- A flat trim panel for the left side of a rehabilitation chair's tower, 150 a year.
- Datum: the front edge of the steel side wall at its foot; heights are from the floor.
- The wall runs from 100 to 1850 mm high and back to 515 mm. Its front edge is plumb up to 290 mm, then curves back on a radius of 4440 mm.
- Five tapped M4 holes lie 14 mm behind that edge, at heights of 135, 555, 975, 1395 and 1815 mm. The button heads are 7.6 mm across.
- The panel must hide a rod's end, sunk in the wall 176 mm back and 1460 mm high.
- Handle bosses 50 mm across stand on the wall 490 mm back.
- No working load. Hands brush the edges, and it is wiped with disinfectant.

With no load to carry, the panel has to lie flat, look even and survive wiping. It is 3 mm 5052 aluminium, which doesn't rust if fluid gets behind it. The curved outline is laser-cut, so it needs no tooling, and the panel is then powder coated.

- The front edge follows the wall's curve 1 mm behind it, so small errors don't make the panel stand proud.
- The rear edge is at 430 mm, 35 mm clear of the handle bosses.
- The ends slope: from 115 mm high in front to 197 at the rear, and from 1837 down to 1755 at the top. The rear corners have a 20 mm radius.
- Nine holes over 1680 mm won't all agree with the wall. The middle one in front is round, 4.8 mm, and places the panel. The others are upright slots of 4.8 x 6 mm, which the 7.6 mm screw heads still cover as long as a hole is no more than 0.8 mm out.
- The outer edge is broken by 0.3 mm for hands and paint.
- Four of the nine screws hold the rear edge, which is up to 416 mm behind the front row. With the front row alone, a bow of 1 mm across that width could lift the edge 4 mm off the wall, where fingers can catch it. Held on both sides, the same bow leaves a gap of 1 mm at most.
- The rear screws stand 14 mm in from the edge. The wall's designer is asked for four more tapped M4 holes to suit, 416 mm back at heights of 240, 730, 1220 and 1710 mm.

The part in build123d (millimetres):

```python
"""Left panel. It lies flat, outer face up: x runs back from the wall's front edge, y is the height from the floor."""

import math
from build123d import *

FRONT_R, FRONT_PLUMB = 4440, 290  # the front is an arc that stands plumb at this height
PANEL_T, PANEL_REAR, PANEL_INSET = 3, 430, 14
PANEL_Z = (115, 197, 1755, 1837)  # front foot, rear foot, rear top, front top
PANEL_SCREWS_Z = [135 + 420 * k for k in range(5)]
PANEL_HOLE, PANEL_SLOT_L = 4.8, 6  # ISO 273 coarse; the middle screw in front places a panel, the others stand in upright slots that their heads cover
EDGE_BREAK = 0.3  # on the outline of the outer face, which a hand meets


def front_y(z):
    """The tower's front face at a height."""
    return FRONT_R - math.sqrt(FRONT_R ** 2 - max(z - FRONT_PLUMB, 0) ** 2)


def rims(part, *faces):
    """The outline of a flat piece's top (1) or underside (-1)."""
    return [edge for k in faces for edge in part.faces().sort_by(Axis.Z)[-1 if k > 0 else 0].outer_wire().edges()]


def front_edge(low, high, inset=0):
    """The tower's front line between two heights; x runs back, y up."""
    middle = (FRONT_PLUMB + high) / 2
    return [Edge.make_line((inset, low), (inset, FRONT_PLUMB)),
            Edge.make_three_point_arc(*((front_y(z) + inset, z) for z in (FRONT_PLUMB, middle, high)))]


PANEL_SCREWS = [(front_y(z) + PANEL_INSET, z) for z in PANEL_SCREWS_Z]
REAR_SCREWS = [(PANEL_REAR - PANEL_INSET, 240 + 490 * k) for k in range(4)]  # they hold the rear edge to the wall
side = 1
holes = []

foot, rear_foot, rear_top, top = PANEL_Z
with BuildPart() as part:
    with BuildSketch() as sketch:
        with BuildLine():
            add(front_edge(foot, top, 1))
            Polyline((front_y(top) + 1, top), (PANEL_REAR, rear_top), (PANEL_REAR, rear_foot), (1, foot))
        make_face()
        fillet(sketch.vertices().group_by(Axis.X)[-1], 20)
        fillet([sketch.vertices().sort_by(Axis.Y)[k] for k in (0, -1)], 3)
        with Locations(*PANEL_SCREWS[:2], *PANEL_SCREWS[3:], *REAR_SCREWS):
            SlotOverall(PANEL_SLOT_L, PANEL_HOLE, rotation=90, mode=Mode.SUBTRACT)
        for d, y, z in [(PANEL_HOLE, *PANEL_SCREWS[2])] + holes:
            with Locations((y, z)):
                Circle(d / 2, mode=Mode.SUBTRACT)
    extrude(amount=PANEL_T)
    chamfer(rims(part, side), EDGE_BREAK)

result = part.part
```
